Each pole of a 32 A, 500 V switch is closed by a loose bridge that joins two fixed contacts. Sizes are from the bridge's centre.
- Contact tips: bought rivets, 7 mm across with 3.5 mm shanks, 9.5 mm either side.
- Spring: 5 mm outside, 0.5 mm wire. It presses on the middle with 6 N and must not wander.
- Carrier: 8 mm wide. The bridge drops into a window open at the top, with its floor 4.1 mm below centre, and must stay centred across the carrier. Beside the carrier there is room down to 5.8 mm below centre.
- Terminals: live metal stands 16.2 mm either side; keep at least 2.75 mm of air to each when open.
- Welded tips: the carrier's edges may pull with up to 460 N.
- Current density: at most 3.5 A/mm².
- Quantity: 150,000 a year, three to a switch, for −25 to +40 °C.

Current sets the section. Copper strip of 1.5 x 8 mm carries 32 / 12 = 2.7 A/mm². The bridge is stamped, because everything on it can be pierced, half-sheared or blanked from flat strip.

A 4 mm peg, half-sheared 0.7 mm out of the strip, fits inside the spring and holds it in the middle. It thins the section to 12 − 4 x 0.7 = 9.2 mm², or 3.5 A/mm².

Two lugs on the lower edge reach down 1.4 mm and stand astride the carrier, about 0.3 mm clear on each side. They keep the bridge centred without another piece.

The length is 26 mm, just enough to back both tips. That leaves 16.2 − 13 = 3.2 mm to each terminal.

A weld that holds is the weak case. With 230 N at each tip, 5.5 mm outside the carrier's edge, the stress is 230 x 5.5 / 3 mm³ = 420 MPa. Copper bends at that, so how far the carrier then moves has to be tested.

The part in build123d (millimetres):

```python
"""Contact bridge, drawn flat: +Y points down in the switch, and +Z toward the spring."""

from build123d import *

DRAFT = 0.6
CUT = Mode.SUBTRACT
STRIP_T = 1.5
STRIP_H = 8
TIP_X = 9.5
BRIDGE_L = 26
BRIDGE_R = 3
KEY_IN, KEY_OUT, KEY_H, KEY_R = 4.3, 7, 1.4, 0.4
TIP_HOLE = 3.6
PEG_D = 4
PEG_H = 0.7


def drafted(sketch, z0, z1, mode=Mode.ADD, taper=DRAFT):
    """Extrudes a sketch from height z0 to z1, up or down, narrowing by the draft."""
    solids = [Solid.extrude(face, (0, 0, abs(z1 - z0))) for face in sketch.faces()]
    if taper:
        solids = [solid.draft(solid.faces().sort_by(Axis.Z)[1:-1], Plane.XY, taper) for solid in solids]
    add([Pos(0, 0, z0) * (solid if z1 > z0 else solid.mirror(Plane.XY)) for solid in solids], mode=mode)


def post(diameter, z0, z1, mode=Mode.ADD, at=((0, 0),), taper=DRAFT):
    """Drafted round bosses or holes."""
    with BuildSketch() as outline:
        with Locations(*at):
            Circle(diameter / 2)
    drafted(outline.sketch, z0, z1, mode, taper)


with BuildPart() as bridge:
    with BuildSketch() as blank:
        Rectangle(BRIDGE_L, STRIP_H)
        fillet(blank.vertices(), BRIDGE_R)
        with Locations((0, STRIP_H / 2)), GridLocations(KEY_IN + KEY_OUT, 0, 2, 1):  # lugs astride the carrier
            RectangleRounded(KEY_OUT - KEY_IN, 2 * KEY_H, KEY_R)
        with GridLocations(2 * TIP_X, 0, 2, 1):
            Circle(TIP_HOLE / 2, mode=CUT)
    extrude(amount=STRIP_T)
    post(PEG_D, STRIP_T, STRIP_T + PEG_H, taper=0)  # half-sheared peg that grips the spring
    post(PEG_D, 0, PEG_H, CUT, taper=0)

result = bridge.part
```
